On each of a transformer's three large bushings, a nut has to close a four-fingered clamp on the stripped end of a 50 mm² jumper, from 9.2 mm to 7.3 mm, when tightened to 25 N m. Measured back from the finger tips, the fingers widen from 14 mm at 15° a side over 6 mm, an M20 x 1.5 thread runs from 16 to 29.5 mm, and a hexagon shoulder stands at 32 mm. The jumper's insulation is 11.6 mm across and passes a rubber grommet, 17 mm across and 13 mm long, that the nut must hold; the mouth points 12° upward into rain, and 1,500 nuts are needed a year.

Closing the fingers by 1.9 mm with a 15° cone takes 1.9 / (2 x tan 15°) = 3.5 mm of travel, and the nut is laid out round that figure.

Its inner cone matches the fingers and runs 3.5 mm beyond their tips at first touch, so they have room to slide in. The thread covers 10 mm of the clamp's at first touch and 13.5 mm when tight. The nut's foot then still stands 2.5 mm off the hexagon shoulder, so all the force goes into the grip.

Past the cone, a 12 mm hole lets the insulation through. The tail has a seat 16 mm wide and 9 mm deep, which squeezes the 17 mm grommet by 1 mm and keeps rain out of the upturned mouth.

A 30 mm hexagon leaves 4.75 mm of wall at the thread's relief groove. The nut is turned from brass hexagon bar, which needs no tooling of its own, and tinned.

The part in OpenSCAD (millimetres):

```openscad
// Line clamp nut, placed as it first touches the fingers.
// Z runs outward from the clamp's seat on the bushing's cap; the finger tips are at z = 61.

$fn = 96;

FINE_PITCH = 1.5;
CLAMP_NUT_Z = [35, 57];
CLAMP_L = 76;
CABLE_BORE = 12;
CLAMP_THREAD = 20;
CLAMP_TIP = 61;
CLAMP_NUT_AF = 30;
CLAMP_CONE_Z = 55;
FINGER_TIP_D = 14;
FINGER_CONE = 15;
GROMMET_SEAT = 16;
GROMMET_IN = 9;
GROMMET_Z = CLAMP_L - GROMMET_IN;
eps = 0.01;

// A hexagon with both ends chamfered at 30 degrees.
module hexagon(af, height, z = 0) {
    point = af / sqrt(3) + 0.1;
    drop = (point - af / 2) * tan(30);
    face = af / 2 - 0.1;
    intersection() {
        translate([0, 0, z])
            cylinder(h = height, r = af / sqrt(3), $fn = 6);
        rotate_extrude()
            polygon([[0, z], [face, z], [point, z + drop], [point, z + height - drop],
                     [face, z + height], [0, z + height]]);
    }
}

// The width of the groove in which a thread ends.
function relief(pitch) = ceil(3.2 * pitch) / 2;

// How far a cone at that angle to the axis leans in over that height.
function drawn_in(height, angle) = height * tan(angle);

// A corner of the cone by which the nut closes the line clamp.
function clamp_cone(z) = [FINGER_TIP_D / 2 + drawn_in(CLAMP_TIP - z, FINGER_CONE), z];

foot = CLAMP_NUT_Z[0];
top = CLAMP_NUT_Z[1];
r = CLAMP_THREAD / 2;
undercut = CLAMP_CONE_Z - relief(FINE_PITCH);
throat = CLAMP_TIP + 3.5;
collar_r = 10;
rim_fillet = 1;

difference() {
    union() {
        hexagon(CLAMP_NUT_AF, top - foot, foot);

        // Collar with a rounded rim
        rotate_extrude()
            polygon(concat(
                [[0, top - eps], [12, top - eps], [12, top], [collar_r, top + 4]],
                [for (a = [0 : 7.5 : 90])
                    [collar_r - rim_fillet + rim_fillet * cos(a),
                     CLAMP_L - rim_fillet + rim_fillet * sin(a)]],
                [[0, CLAMP_L]]
            ));
    }

    // Thread bore, undercut, clamping cone, cable bore and grommet seat
    rotate_extrude()
        polygon([
            [0, foot - eps],
            [r, foot - eps],
            [r, undercut],
            [r + 0.25, undercut],
            [r + 0.25, CLAMP_CONE_Z],
            clamp_cone(CLAMP_CONE_Z),
            clamp_cone(throat),
            [CABLE_BORE / 2, throat],
            [CABLE_BORE / 2, GROMMET_Z],
            [GROMMET_SEAT / 2, GROMMET_Z],
            [GROMMET_SEAT / 2, CLAMP_L + eps],
            [0, CLAMP_L + eps]
        ]);
}
```
